The user pushes a fibre plug home by this boot, which also keeps the cable from kinking where it leaves. Sizes are in mm behind the boot's front edge.
- It is fixed for good round a rigid threaded core: Ø8.8 with flats 8.3 apart for 1.2, then Ø9.4 with the same flats to 7.0, then a Ø7.4 nose to 8.1.
- The cable jacket leaves the core at Ø5.1 and narrows to its normal Ø3.0 by 11.1. It is slit in two as far as 20.4, and must be held shut there.
- Before assembly the boot slides along the Ø3.0 cable.
- Neighbouring plugs leave 11 of thickness; the end may reach 25.9.
- The cable may be pulled at right angles with 33 N.
- The user must see which way to push, and needs room for a label.
- −40 to +75 °C; 100,000 a year.

Bending with the cable and gripping a rigid core suggest an elastomer moulded straight onto that core. The boot is TPE; the core's flats and step hold it.

The head is 11.5 mm across, with flats 9.5 mm apart. A round head would exceed the 11 mm of room. The flats also leave 0.6 mm of elastomer over the core's own flats, and one of them carries a push arrow and a label panel, both 0.15 mm deep.

The tail tapers from 8.6 to 4.7 mm and ends at 21.2 mm, just past the jacket's slit. Its bore follows the flared jacket down to 3.3 mm, then to 3.1 mm at the tip, close enough to keep the slit shut and still slide on the cable.

Slots cut in from above and below, and between them from the sides, let the tail bend both ways. The side slots leave a spine 1.6 mm wide above and below the cable. All slots open towards the mould halves, so they need no slides.

CAD program (CadQuery, mm):

```python
"""Boot. The axis is x, and the cable leaves toward +x. The front edge, from which the brief measures, lies at x = 16.1."""

import math

import cadquery as cq

DRAFT = 0.5
CONE_TIP_D = 4.3
PUSH_END = 24.2
BOOT_X, HEAD_L, HEAD_D, HEAD_END_D, HEAD_T = 16.1, 7.7, 11.5, 11.2, 9.5
TAIL_L, TAIL_D, TIP_D, TIP_BORE = 13.5, 8.6, 4.7, 3.1
SHOULDER_L, LIP_R, HEAD_R, ROOT_R, TIP_R = 0.6, 0.3, 0.8, 0.5, 0.6
TOP_SLOTS = [(25.6, 0.5, 2.5), (27.7, 0.8, 1.2), (32.1, 0.8, 0.7), (35.7, 0.7, 0.7)]  # place, width, height of the floor
SIDE_SLOT_XS, SIDE_SLOT_W, SPINE_W = (30.1, 33.8), 0.8, 1.6
ARROW_X, ARROW_L, ARROW_W = 16.9, 2.9, 2.2
ARROW_TIP, ARROW_HEAD_L, ARROW_HEAD_W = 0.9, 1.7, 5
LABEL_X, LABEL_L, LABEL_W, BOOT_MARK_DEPTH = 21, 1.7, 5.6, 0.15
HEAD_END = BOOT_X + HEAD_L
BOOT_END = HEAD_END + TAIL_L
CORE_L, CORE_D, CORE_T, CORE_EDGE = 7, 9.4, 8.3, 0.3
CORE_NECK_D, CORE_NECK_L, CORE_NOSE_D = 8.8, 1.2, 7.4
CLAMP_GAP = 0.4
FLARE_END = 27.2
FLARE_BORE = 3.3
CORE_END = BOOT_X + CORE_L


def turned(plane, points):
    """A closed outline, turned about the axis."""
    return cq.Workplane(plane).polyline(points).close().revolve(360, (0, 0, 0), (1, 0, 0))


def boot_core_outside():
    """Flats key the core against turning in the boot, and the step behind its neck against pulling out."""
    step = BOOT_X + CORE_NECK_L
    inset = (CORE_END - step) * math.tan(math.radians(DRAFT))
    nose_end_r = CORE_NOSE_D / 2 - (PUSH_END - CORE_END) * math.tan(math.radians(5))
    flats = (
        cq.Workplane("XZ")
        .polyline([
            (BOOT_X, -CORE_T / 2), (step, -CORE_T / 2), (CORE_END, inset - CORE_T / 2),
            (CORE_END, CORE_T / 2 - inset), (step, CORE_T / 2), (BOOT_X, CORE_T / 2),
        ])
        .close()
        .extrude(CORE_D, both=True)
    )
    core = turned("XZ", [
        (BOOT_X, 0), (BOOT_X, CORE_NECK_D / 2), (step, CORE_NECK_D / 2),
        (step, CORE_D / 2), (CORE_END, CORE_D / 2 - inset), (CORE_END, 0),
    ])
    nose = turned("XZ", [(CORE_END, 0), (CORE_END, CORE_NOSE_D / 2), (PUSH_END, nose_end_r), (PUSH_END, 0)])
    return core.intersect(flats).faces(">X").edges().chamfer(CORE_EDGE).union(nose)


def boot_bore():
    """It follows the jacket's flare, and keeps its slit shut."""
    return turned("XY", [(PUSH_END, 0), (PUSH_END, CONE_TIP_D / 2 + CLAMP_GAP), (FLARE_END, FLARE_BORE / 2), (BOOT_END, TIP_BORE / 2), (BOOT_END, 0)])


lip, shoulder, root, tip = (BOOT_X, HEAD_D / 2), (HEAD_END - SHOULDER_L, HEAD_END_D / 2), (HEAD_END, TAIL_D / 2), (BOOT_END, TIP_D / 2)
wing = [(ARROW_TIP, ARROW_HEAD_W / 2), (ARROW_HEAD_L, ARROW_HEAD_W / 2), (ARROW_HEAD_L, ARROW_W / 2), (ARROW_L, ARROW_W / 2)]

profile = cq.Sketch().polygon([(BOOT_X, 0), (BOOT_END, 0), tip, root, shoulder, lip, (BOOT_X, 0)])
for corner, r in ((lip, LIP_R), (shoulder, HEAD_R), (root, ROOT_R), (tip, TIP_R)):
    profile = profile.reset().vertices(cq.selectors.NearestToPointSelector((*corner, 0))).fillet(r)
profile.reset()

boot = (
    cq.Workplane("XY")
    .placeSketch(profile)
    .revolve(360, (0, 0, 0), (1, 0, 0))
    .intersect(
        cq.Workplane("XY", origin=(BOOT_X, 0, 0))
        .box(BOOT_END - BOOT_X, 2 * HEAD_D, HEAD_T, centered=(False, True, True))
    )
    .cut(boot_core_outside())
    .cut(boot_bore())
)

# slots in turn from above and below, and from the sides, let the tail bend
for x, w, floor in TOP_SLOTS:
    boot = boot.cut(
        cq.Workplane("XZ")
        .pushPoints([(x, floor + TAIL_D / 2), (x, -floor - TAIL_D / 2)])
        .slot2D(TAIL_D, w, 90)
        .extrude(TAIL_D, both=True)
    )
boot = boot.cut(
    cq.Workplane("XY")
    .pushPoints([(x, side * (SPINE_W + TAIL_D) / 2) for x in SIDE_SLOT_XS for side in (1, -1)])
    .slot2D(TAIL_D, SIDE_SLOT_W, 90)
    .extrude(TAIL_D, both=True)
)

# push arrow and label panel
arrow = (
    cq.Workplane("XY", origin=(ARROW_X, 0, HEAD_T / 2))
    .polyline([(0, 0), *[(x, -y) for x, y in wing], *reversed(wing)])
    .close()
    .extrude(-BOOT_MARK_DEPTH)
)
label = (
    cq.Workplane("XY", origin=(LABEL_X + LABEL_L / 2, 0, HEAD_T / 2))
    .rect(LABEL_L, LABEL_W)
    .extrude(-BOOT_MARK_DEPTH)
)

result = boot.cut(arrow).cut(label)
```
